A catheter table stands on one lifting column, and the patient lies far out in front of it. This part ties the column to a concrete floor. Datum: the column's axis at floor level; y runs toward the foot end, x across.

- Load: 7.7 kN down and 7.4 kN m tipping toward the head end.
- Column: two upright steel side plates, 9.5 mm thick, inner faces at x = ±150 mm, each 420 mm long in y, welded on.
- Floor: M12 anchors, at most 10 kN pull each, reached from above.
- Jack: stands in the middle, four M8 at ±60 and ±18 mm, screwed from below before installation.
- Floor cables rise at (−182, 130) through a gland for a 36 mm hole; an M6 earth screw sits at (−182, 60).
- Four M5 cover posts at (±230, ±272); the cover is 544 × 656 mm.
- 120 a year.

Tipping sets the plan size. The plate is 504 × 616 mm, as large as fits well inside the cover, with four anchors at (±110, ±268). It tips about its head edge, 308 mm from the axis. The rear pair then pulls (7,400 − 7,700 × 0.308) / 0.576 = 8.7 kN, or 4.4 kN an anchor.

Between anchor and column that force bends the plate over 58 mm: 8,700 × 58 / (504 × 25.4² / 6) = 9 MPa. The head edge is worse off: it bears 7.7 + 8.7 = 16.4 kN, 98 mm out from the column, which gives 16,400 × 98 / (504 × 25.4² / 6) = 30 MPa, still far below the steel's yield. At 25.4 mm the plate is thus very stiff, which counts because any tilt here is magnified at the patient.

S355 plate welds to the column's sides. The cable hole's edge is only 4.5 mm from one of them, so even a 5 mm weld would run into it and keep the gland from seating. I therefore leave the outer weld out there, from y = 105 to 155 mm; the inner weld runs on past the hole. The outline is plasma cut, with 40 mm corners, and the holes are drilled in a jig. Anchor holes are countersunk above, so no head stands up under the cover. The jack's are countersunk below, so the plate lies flat on the floor.

The part in FreeCAD (millimetres):

```python
"""Table base."""

import FreeCAD as App
import Part
from FreeCAD import Vector

T13 = 12.7
T25 = 2 * T13
CLEAR = {3: 3.4, 4: 4.5, 5: 5.5, 6: 6.6, 8: 9, 12: 13.5}


def grid(dx, dy, x=0, y=0):
    return [(x + i * dx, y + j * dy) for i in (-1, 1) for j in (-1, 1)]


JACK_FEET = grid(60, 18)
FOOT_SIZE = (272, 328)
FOOT_POSTS = grid(230, 272)
BUSH_D = 36
FLOOR_WAY = (-182, 130)
BASE_EARTH = (-182, 60)


def oblong(x0, x1, y0, y1, r, height):
    """A plate on z = 0 with upright edges rounded to r."""
    plate = Part.makeBox(x1 - x0, y1 - y0, height, Vector(x0, y0, 0))
    upright = [e for e in plate.Edges if e.BoundBox.ZLength > height / 2]
    return plate.makeFillet(r, upright)


def cut(shape, tool, face, points):
    places = [face * App.Placement(Vector(x, y, 0), App.Rotation()) for x, y in points]
    return shape.cut([tool.transformed(place.toMatrix()) for place in places])


def drill(shape, face, points, d, depth):
    """Holes from a face inward. Diameters 5 and 6 stand for tapped M5 and M6 holes."""
    return cut(shape, Part.makeCylinder(d / 2, depth, Vector(0, 0, -depth)), face, points)


def countersink(shape, face, points, size, depth):
    """For ISO 10642 heads."""
    rim, r = 1.12 * size, CLEAR[size] / 2
    head = Part.makeCone(r, rim, rim - r, Vector(0, 0, r - rim))
    shank = Part.makeCylinder(r, depth - (rim - r), Vector(0, 0, -depth))
    return cut(shape, head.fuse(shank), face, points)


def top(z):
    return App.Placement(Vector(0, 0, z), App.Rotation())


def under(z=0):
    """A face that looks down, with y of its points turned over."""
    return App.Placement(Vector(0, 0, z), App.Rotation(Vector(1, 0, 0), 180))


part = oblong(20 - FOOT_SIZE[0], FOOT_SIZE[0] - 20, 20 - FOOT_SIZE[1], FOOT_SIZE[1] - 20, 40, T25)
part = drill(part, top(T25), [FLOOR_WAY], BUSH_D, T25)   # no outer weld beside it, from y = 105 to 155
part = drill(part, top(T25), [BASE_EARTH], 6, T25)
part = countersink(part, under(), JACK_FEET, 8, T25)
part = drill(part, top(T25), FOOT_POSTS, 5, T25)
part = countersink(part, top(T25), grid(110, 268), 12, T25)   # anchors

result = part
Part.show(result)
```
